The wire feeder on a welding robot needs a cover over its rolls. The wire and all it touches are live while welding, so the cover must not conduct. It keeps fingers off the rolls and sheds spatter.

It stands on a flat insulating plate. Positions are (across, up) from the feed roll's axis, in mm, seen from behind the plate:

- M4 threads in the plate: (10, -56), (76, -20), (-96, -6)
- wire: 20 up, 18 off the plate
- torch coupling, 30 across, leaving on the right at about 100
- inlet coupling, 20 across, leaving on the left at about -120
- pressure lever, crossing the top edge from -68 to 82, up to 32 off the plate with its roll
- gas valve, 30 across, standing out 55 at (60, -66)

Nothing else inside stands more than 33 off the plate. The cover comes off often, for cleaning and new rolls. We need 150 a year.

At 150 a year a mould would hardly pay, so the cover is printed in ABS, which also insulates. It is printed on its closed face. The openings for lever and couplings run out to the open rim, so they need no support. The outer edge has a 2 mm chamfer, which prints cleanly from the bed.

The shell is 42 mm deep with 3 mm walls. That leaves 39 mm inside over parts that stand 33 mm high. The cut-outs clear the torch coupling by 1 mm above and below, and let the lever out at the top, bare and live. A 33 mm hole in the face passes the valve.

The lever's opening is 154 mm long and 14 mm deep, which clears the lever by 2 mm. An opening 32 mm deep would pass the roll too, but the lever is only 12 mm thick, so a 20 mm gap would stand open right over the pressure roll, and the cover would not keep fingers off it. The roll reaches 43 mm up from the feed roll's axis, so the cover's top stands at 48 mm and closes over it with 2 mm to spare. The lever therefore opens only with the cover off.

Three 11 mm posts run the full depth to the plate, each with a 4.5 mm hole. The long M4 screws clamp solid plastic there and cannot bow the face. One key undoes them, but the gas valve's hoses and lead must come off before the cover can. An angled line, 0.9 mm deep, marks the face.

CAD program (FreeCAD, mm):

```python
"""Feeder cover. Its closed face lies on z = 0, and its open rim meets the plate at z = 42. The feed roll's axis is at x = -62, y = 318."""

import math
import FreeCAD as App
import Part
from FreeCAD import Vector

Z = Vector(0, 0, 1)
CLEAR = {3: 3.4, 4: 4.5, 5: 5.5, 6: 6.6, 8: 9, 10: 11, 12: 13.5, 16: 17.5}  # ISO 273 medium

WIRE_Z = 338
FEEDER = [(-25, 210, 14), (28, 246, 14), (52, 360, 6), (47, 366, 6), (-145, 366, 6), (-186, 344, 8), (-174, 298, 8), (-120, 288, 14), (-72, 216, 14)]
FEEDER_COVER_H, FEEDER_COVER_SCREWS = 42, [(-52, 262), (14, 298), (-158, 312)]
FEEDER_SEAM = [(-16, 326), (-16, 328), (-69, 330), (-79, 287), (-77, 286.5), (-67.5, 328)]
VALVE_AT = (-2, 252)


def outline(corners, inset=0):
    """A polygon (u, v, corner radius), listed anticlockwise, with its edges moved inward by inset."""
    ends = []
    for before, here, after in zip(corners[-1:] + corners[:-1], corners, corners[1:] + corners[:1]):
        corner = Vector(here[0], here[1], 0)
        a = (corner - Vector(before[0], before[1], 0)).normalize()
        b = (Vector(after[0], after[1], 0) - corner).normalize()
        turn = math.atan2(a.cross(b).z, a.dot(b))
        corner = corner + (Z.cross(a) + Z.cross(b)) * (inset / (1 + a.dot(b)))
        r = max(here[2] - math.copysign(1, turn) * inset, 1) if len(here) > 2 else 0
        leg = r * math.tan(abs(turn) / 2)
        ends.append((corner - a * leg, corner + (b - a).normalize() * (math.hypot(r, leg) - r), corner + b * leg))
    edges = []
    for here, after in zip(ends, ends[1:] + ends[:1]):
        if (here[2] - here[0]).Length > 1e-6:
            edges.append(Part.Arc(*here).toShape())
        if (after[0] - here[2]).Length > 1e-6:
            edges.append(Part.LineSegment(here[2], after[0]).toShape())
    return Part.Face(Part.Wire(edges))


def rod(d, z0, z1, at=(0, 0)):
    return Part.makeCylinder(d / 2, z1 - z0, Vector(at[0], at[1], z0))


def block(x0, x1, y0, y1, z0, z1):
    return Part.makeBox(x1 - x0, y1 - y0, z1 - z0, Vector(x0, y0, z0))


cover = outline(FEEDER).extrude(Z * FEEDER_COVER_H)
cover = cover.makeChamfer(2, [e for e in cover.Edges if e.CenterOfMass.z < 0.01])

inside = outline(FEEDER, 3).extrude(Z * FEEDER_COVER_H)
inside.translate(Vector(0, 0, 3))
cover = cover.cut(inside)

cover = cover.cut(block(-132, 22, 350, 370, 28, FEEDER_COVER_H))  # for the lever; the top stays closed over its roll
cover = cover.cut(outline(FEEDER_SEAM).extrude(Z * 0.9))
cover = cover.cut(block(20, 60, WIRE_Z - 16, WIRE_Z + 16, 8, FEEDER_COVER_H))  # for the couplings
cover = cover.cut(block(-200, -170, WIRE_Z - 11, WIRE_Z + 16, 12, FEEDER_COVER_H))  # the sloping wall ends at its full thickness

for spot in FEEDER_COVER_SCREWS:
    cover = cover.fuse(rod(11, 1, FEEDER_COVER_H, spot))
cover = cover.removeSplitter()

for spot in FEEDER_COVER_SCREWS:
    cover = cover.cut(rod(CLEAR[4], 0, FEEDER_COVER_H, spot))
cover = cover.cut(rod(33, 0, FEEDER_COVER_H, VALVE_AT))

result = cover.removeSplitter()
Part.show(result)
```
